- Links a gimbal's tilt motor to the plate on which the camera stands, and lets that plate be shifted to balance different cameras.
- Datum: the tilt axis and the end face of the camera plate, z = 0, toward the motor positive.
- Motor: output face at z = 5 mm, 50 mm across, four M3 threads on a 20 mm circle, 8 mm hollow shaft with cables.
- Camera plate: 5 mm thick, two M2.5 threads in its end, 20 mm apart and 7 mm deep. Its middle must be able to sit anywhere from 26.5 to 44.5 mm behind the axis.
- Screw heads must clear the motor at every setting.
- Load: half of a 1.6 kg cradle at 3 g, about 23 N, and 0.4 N m of motor torque.
- Outdoors. 50 a year.

The neighbours leave exactly 5 mm between motor and camera plate, so this is a 5 mm plate of 6061. Its outline and cable hole are cut by laser, and the rest is milled and drilled.

- A disc of 18 mm radius covers the motor's screw circle, with four 3.4 mm holes and the 8 mm cable hole.
- A tail 30 mm wide runs to 48.5 mm behind the axis. Two slots, 2.9 mm wide and 20 mm apart, let the M2.5 screws travel the full 18 mm. Two screws keep the camera plate from turning under the motor's torque.
- From 19 mm back the tail is milled down to 3 mm on the motor side. An 8 mm screw then has 5 mm of thread in the camera plate, twice its diameter.
- At the nearest setting the screw heads still pass about 1 mm outside the motor's edge.
- The slots are milled, because the screws must slide and clamp evenly along them.

The model, in build123d:

```python
"""Drive cheek."""

import math
from build123d import *

CUT = Mode.SUBTRACT
M3_CLEAR = 3.4
M25_CLEAR = 2.9
ARM_ANGLES = (315, 225, 135, 45)
SERVO_BORE = 8
SERVO_OUT_PCD = 20
TILT_X = 22
CHEEK_T = 5
CHEEK_R = 18
CHEEK_SCREW_Z = 10
BED_X = -10
BED_T = 5
BED_W = 30
CHEEK_SLOT, CHEEK_STEP, CHEEK_TAIL = (-44.5, -26.5), -19, 3  # from the tilt axis; the tail is thin, so that 8 mm screws reach 5 mm into the camera plate


def polar(r, angle):
    return r * math.cos(math.radians(angle)), r * math.sin(math.radians(angle))


def block(x0, x1, y0, y1, z0, z1, mode=Mode.ADD):
    with Locations(((x0 + x1) / 2, (y0 + y1) / 2, (z0 + z1) / 2)):
        Box(abs(x1 - x0), abs(y1 - y0), abs(z1 - z0), mode=mode)


def shape(points, plane=Plane.XY):
    """A face through corners (x, y), or (x, y, radius) where it is rounded."""
    face = Face(Wire.make_polygon([(p[0], p[1], 0) for p in points]))
    for x, y, r in (p for p in points if len(p) == 3):
        face = face.fillet_2d(r, [face.vertices().sort_by_distance((x, y, 0))[0]])
    return plane * (face if face.normal_at().Z > 0 else -face)


SERVO_OUT = [Pos(*polar(SERVO_OUT_PCD / 2, angle)) for angle in ARM_ANGLES]
CHEEK_SCREWS = [(BED_X + BED_T / 2 - TILT_X, side * CHEEK_SCREW_Z) for side in (1, -1)]


def cheek_slots():
    return [(sum(CHEEK_SLOT) / 2, y) for _, y in CHEEK_SCREWS], CHEEK_SLOT[1] - CHEEK_SLOT[0]


def cheek_blank():
    (middles, travel), back = cheek_slots(), CHEEK_SLOT[0] - 4
    with BuildPart() as cheek:
        with BuildSketch():
            Circle(CHEEK_R)
            add(shape([(back, -BED_W / 2, 6), (0, -BED_W / 2), (0, BED_W / 2), (back, BED_W / 2, 6)]))
            with Locations(*middles):
                SlotCenterToCenter(travel, M25_CLEAR, mode=CUT)
        extrude(amount=CHEEK_T)
        block(back, CHEEK_STEP, -CHEEK_R, CHEEK_R, CHEEK_TAIL, CHEEK_T, CUT)
    return cheek.part


blank = cheek_blank()
with BuildPart() as cheek:
    add(blank)
    Hole(SERVO_BORE / 2)
    with Locations(*SERVO_OUT):
        Hole(M3_CLEAR / 2)

result = cheek.part
```
